On a slewing machine, oil rises through a rotary union on the turning axis. Its body stands still; its stem must turn with the deck. We need the piece that makes it do so, 40 a year.

- The stem is 80 mm square where it passes the deck. Its centre may stand 1.7 mm off the slewing axis, and its bearings mustn't feel that.
- It comes up through a 146 mm square hatch, which must be covered against dust and stones. A rubber gasket lies between deck and cover; its hole, 78 mm square, is stretched over the stem.
- The deck has two M12 threads, 105 mm to the left and right of the axis.
- A wall stands 100 mm behind the axis.
- The only load is the friction of the union's seals.
- To change the union, this piece has to come off from above.

One flat plate can both drive the stem and shut the hatch. It is laser cut from 12.7 mm S355 and tumbled, with no machining.

The stem sits in a square hole of 86, so it floats 3 mm at each flat. That is more than its 1.7 mm offset, so the offset alone never forces the stem against its bearings. The price is about 4.5° of lost motion each way before the flats drive, which hoses above the deck can follow. The gap round the stem is left to the gasket, and as drawn that can't be relied on to keep dust out. Its hole of 78 gives the lip 1 mm in hand at each flat, but the offset draws a flat back by 1.7, which can open 0.7. Once the stem has turned until it drives, one end of a flat has drawn back by about 3, which can open 2. The gasket's hole must be cut 72 mm square: its lip then has 4 mm in hand, 1 more than the stem can draw back, and the rubber stretches by only 11%. The lip is turned down into the hatch, so that the plate doesn't pinch it against the stem.

Outside, the plate is 170 × 250. It overlaps the hatch by 12 mm front and back, and by 52 at the sides, where the two 13.5 mm bolt holes need the room. At 85 mm behind the axis it clears the wall by 15. With the stem's hoses and the electric lead at its top off, and two bolts out, it lifts off over the stem.

The part in CadQuery (millimetres):

```python
"""Union fork."""

import cadquery as cq

T13 = 12.7
STEM_AF = 80
UNION_FORK = (170, 250)
FORK_BOLT = 105
STEM_FLOAT = 3

FORK_POINTS = [(0, side * FORK_BOLT) for side in (-1, 1)]
size = UNION_FORK
t = T13
opening = (STEM_AF + 2 * STEM_FLOAT,) * 2

result = (
    cq.Workplane("XY")
    .rect(*size)
    .extrude(t)
    .edges("|Z")
    .fillet(12)
    .cut(cq.Workplane("XY").rect(*opening).extrude(t))
    .cut(cq.Workplane("XY").pushPoints(FORK_POINTS).circle(13.5 / 2).extrude(t))
)
```
